- Body-side half of a toy puppy's left leg; the same piece serves front and rear.
- Datum: pivot axis at the leg's seam. Sizes in mm.
- Pivot: a 5 mm square, 3.8 long, ends 1.8 inboard of the seam. Its 7.85 round shoulder is 5.6 inboard, with a 1.6 pilot hole on the axis.
- Wheel: 13 across, tyre 3 wide, ratchets to 3.3 each side. Its 2 x 10 axle is 1 forward, 41.5 down.
- Pawl: 6.5 wide, bore 1.8, axis 5.6 behind, 35.9 down. It must lift freely but not flip over.
- Outer half: 1.96 pegs reach 2.4 inboard at 4 behind, 8 up, and at 24 down. It also has a 1.7 hole on the pawl's axis, 3.4 to 5.6 outboard.
- Trunk wall: 7.4 inboard at the pivot.
- Load: 0.45 N m twist, 70 N outward pull, 25 N on the wheel.
- 200,000 a year.

This half carries the leg's load into the pivot, so the socket comes first. A 5.06 mm square pocket, 3.8 mm deep, takes the pivot. A twist of 0.45 N m presses its sides at up to 3 x 450 / (5² x 3.8) = 14 MPa, which ABS bears. One screw through the 1.3 mm floor holds the leg on. Under its 3.8 mm head, a 70 N pull gives about 10 MPa.

The leg is a hollow moulding with walls of mostly 2.2 mm and opens straight across the seam. A boss holds the wheel's axle in a hole 1.7 mm deep, which leaves room for its length tolerance. A slot lets the tyre through the sole.

The pawl's pin is moulded on, 1.5 mm thick at its tip, and long enough to enter the outer half's hole, so it is held at both ends. A second peg, 1.6 mm thick, stops the pawl at about 20 degrees. Two blind holes locate the outer half for cementing.

The part in CadQuery (millimetres):

```python
"""Left leg inner."""

import math
import cadquery as cq

THIN = 1.2
DRAFT = 1.0
RIB_DRAFT = 0.6
BOSS = 4.2
CLEAR = 2.3
SLIP = 0.05
THIGH = [(-18, 0, 0, 0, 0, 2.2, 2), (-12, 8.5, -4.8, 5.6, 0, 2.2, 2.2), (-2, 11, -5.5, 6.5, 0, 2.2, 3.2), (8, 8.2, -4.4, 4.4, 0, 2.2, 3.8), (13, 0, 0, 0, 0, 2.2, 4)]
SHIN = [(-39, 0, 0, 0, 0, 2.1, 0), (-33, 9.4, -7.5, 6.8, 0, 2.1, -0.4), (-25, 10.6, -8.5, 7.5, 0, 2.1, 0), (-16, 8, -6, 5.5, 0, 2.1, 0.8), (-11, 0, 0, 0, 0, 2.1, 1.5)]
PAW = [(-49, 0, 0, 0, 0, 2.2, -3), (-43, 11.6, -10.5, 9, 0, 2.2, -3.2), (-37, 14, -12.5, 10.2, 0, 2.2, -3), (-29, 10.8, -10, 8.2, 0, 2.2, -1.5), (-24, 0, 0, 0, 0, 2.2, 0)]
JOURNAL = 8
SQUARE = 5
LEG_WALL = 2.2
LEG_FACE, SOCKET_FLOOR = -5.6, -1.8  # of the leg's square socket
SOLE, FAIRING = -42.5, (8, 5.6)
WHEEL_AT = (-1, -41.5)
WHEEL_D = 13
TYRE_W = 3
WHEEL_SEAT = 1.7  # depth of the holes for a wheel's axle, with room for the length tolerance of an ISO 2338 pin
RATCHET_W = 1.8
PAWL_AT = (6.6, 5.6)
LEG_PEGS = [(4, 8), (0, -24)]
PAWL_STOP = (2.6, 7.5)
PAWL_STOP_D = 1.6
AXLE = 2


def along_x(at, x0, x1, d, draft=0.0):
    """A round peg or hole from x0 to x1: d across at x1, and wider toward x0 by its draft."""
    length = abs(x1 - x0)
    start, way = cq.Vector(x0, *at), cq.Vector(math.copysign(1, x1 - x0), 0, 0)
    if not draft:
        return cq.Solid.makeCylinder(d / 2, length, start, way)
    return cq.Solid.makeCone(d / 2 + length * math.tan(math.radians(draft)), d / 2, length, start, way)


def pilot(at, x, depth, d):
    """The plain hole for a pin, with a lead-in, from x toward the outside of the leg."""
    hole = cq.Workplane(obj=along_x(at, x, x - depth, d))
    return hole.union(along_x(at, x + 0.05, x - 0.3, d - 0.05, 35))


def smooth(knots, values):
    """The natural cubic spline through the values."""
    steps, bend = [b - a for a, b in zip(knots, knots[1:])], [0.0] * len(knots)
    for _ in range(40):
        for i in range(1, len(knots) - 1):
            kink = (values[i + 1] - values[i]) / steps[i] - (values[i] - values[i - 1]) / steps[i - 1]
            bend[i] = (6 * kink - steps[i - 1] * bend[i - 1] - steps[i] * bend[i + 1]) / (2 * (steps[i - 1] + steps[i]))

    def value(t):
        i = max(k for k in range(len(steps)) if k == 0 or knots[k] <= t)
        b = (t - knots[i]) / steps[i]
        return (1 - b) * values[i] + b * values[i + 1] + (((1 - b) ** 3 - 1 + b) * bend[i] + (b ** 3 - b) * bend[i + 1]) * steps[i] ** 2 / 6
    return value


def steady(knots, values):
    """A smooth curve through the values that never overshoots them."""
    rates = [(v - u) / (b - a) for a, b, u, v in zip(knots, knots[1:], values, values[1:])]
    slopes = [rates[0], *(2 * p * q / (p + q) if p * q > 0 else 0 for p, q in zip(rates, rates[1:])), rates[-1]]

    def value(t):
        i = max(k for k in range(len(rates)) if k == 0 or knots[k] <= t)
        h = knots[i + 1] - knots[i]
        b = (t - knots[i]) / h
        return (1 - b) ** 2 * ((1 + 2 * b) * values[i] + b * h * slopes[i]) + b * b * ((3 - 2 * b) * values[i + 1] + (b - 1) * h * slopes[i + 1])
    return value


def sections(rows, inset=0.0, count=23):
    """The rows of a body with round ends, filled in and drawn inward by the inset."""
    along, half, low, high, mid, full, shift = zip(*rows)
    centre, reach = (along[0] + along[-1]) / 2, (along[-1] - along[0]) / 2
    turns = [math.acos(max(-1, min(1, (centre - s) / reach))) for s in along]
    spine = steady(along[::len(rows) - 1], mid[::len(rows) - 1])
    half, low, high = smooth(turns, half), *(smooth(turns, [v - spine(s) for s, v in zip(along, side)]) for side in (low, high))
    mid, full, shift = steady(along, mid), steady(along, full), smooth(along, shift)
    for k in range(count):
        t = 0.03 + (math.pi - 0.06) * k / (count - 1)
        s, wall = centre - reach * math.cos(t), inset * math.sin(t)
        yield s + inset * math.cos(t), half(t) - wall, spine(s) + low(t) + wall, spine(s) + high(t) - wall, mid(s), full(s), shift(s)


def blob(rows, inset=0.0):
    """A smooth solid lofted through the rows: along z, across y, and from its low to its high side in x."""
    wires = []
    for s, half, low, high, mid, full, shift in sections(rows, inset):
        points = []
        for k in range(20):
            u, v = math.sin(k * math.pi / 10), math.cos(k * math.pi / 10)
            swell = (abs(u) ** full + abs(v) ** full) ** (-1 / full)
            points.append(cq.Vector(mid + (high - mid if v > 0 else mid - low) * v * swell, shift + half * u * swell, s))
        edge = cq.Edge.makeSpline(points, periodic=True, parameters=list(range(21)))
        wires.append(cq.Wire.assembleEdges([edge]))
    return cq.Solid.makeLoft(wires)


PAWL_PIN, PAWL_PEG = ((WHEEL_AT[0] + y, WHEEL_AT[1] + z) for y, z in (PAWL_AT, PAWL_STOP))
WHEEL_HALF = TYRE_W / 2 + RATCHET_W


def leg_body(inset=0.0):
    # the sole has draft to both sides of the middle plane
    sole = SOLE + inset + 0.5
    above_sole = (
        cq.Workplane("XZ")
        .polyline([(-30, sole), (0, sole - 30 * math.tan(math.radians(DRAFT))), (30, sole), (30, 0), (-30, 0)])
        .close()
        .extrude(30, both=True)
    )
    paw = cq.Workplane(obj=blob(PAW, inset)).intersect(above_sole)

    a, b = (size - min(inset, THIN) for size in FAIRING)
    fairing = (
        cq.Workplane("XZ", origin=(0, *WHEEL_AT))
        .moveTo(0, -b)
        .ellipseArc(a, b, -90, 0)
        .ellipseArc(a, b, 0, 90)
        .close()
        .revolve(360, (0, 0, 0), (0, 1, 0))
    )
    return cq.Workplane(obj=blob(THIGH, inset)).union(blob(SHIN, inset)).union(paw).union(fairing)


wheel_room = (
    cq.Workplane("YZ", origin=(-TYRE_W / 2 - 0.4, 0, 0))
    .center(WHEEL_AT[0], WHEEL_AT[1] - 3)
    .slot2D(6 + WHEEL_D + 1, WHEEL_D + 1, 90)
    .extrude(TYRE_W + 0.8)
)
leg_socket = (
    cq.Workplane("YZ", origin=(SOCKET_FLOOR, 0, 0))
    .rect(SQUARE + 0.06, SQUARE + 0.06)
    .extrude(-12 - SOCKET_FLOOR)
)

room = (
    leg_body(LEG_WALL)
    .cut(along_x((0, 0), -10, SOCKET_FLOOR + 1.3, SQUARE + 4.2, DRAFT))
    .cut(along_x(WHEEL_AT, -14, -WHEEL_HALF - 0.2, BOSS, DRAFT))
    .cut(along_x(PAWL_PIN, -14, -WHEEL_HALF - 0.1, 3.6, DRAFT))
)
for at in LEG_PEGS:
    room = room.cut(along_x(at, -14, 1, BOSS, DRAFT))
room = room.cut(along_x(PAWL_PEG, -14, -WHEEL_HALF - 0.3, 2.6, DRAFT))

part = (
    leg_body()
    .union(along_x((0, 0), -3, LEG_FACE, JOURNAL + 0.6, DRAFT))
    .intersect(cq.Workplane("XY").box(300, 300, 300).translate((-150, 0, 0)))
    .cut(room)
    .union(along_x(PAWL_PIN, -WHEEL_HALF - 1, WHEEL_HALF + 2, 1.5, RIB_DRAFT))
    .union(along_x(PAWL_PEG, -WHEEL_HALF - 1, WHEEL_HALF, PAWL_STOP_D, RIB_DRAFT))  # the pawl can't swing over when the puppy lies on its back
    .cut(leg_socket)
    .cut(wheel_room)
    .cut(along_x((0, 0), -3, 1, CLEAR))
    .cut(pilot(WHEEL_AT, -WHEEL_HALF - 0.2, WHEEL_SEAT, AXLE + SLIP))
)
for at in LEG_PEGS:
    part = part.cut(pilot(at, 0, 2.8, 2.05))

result = part
```
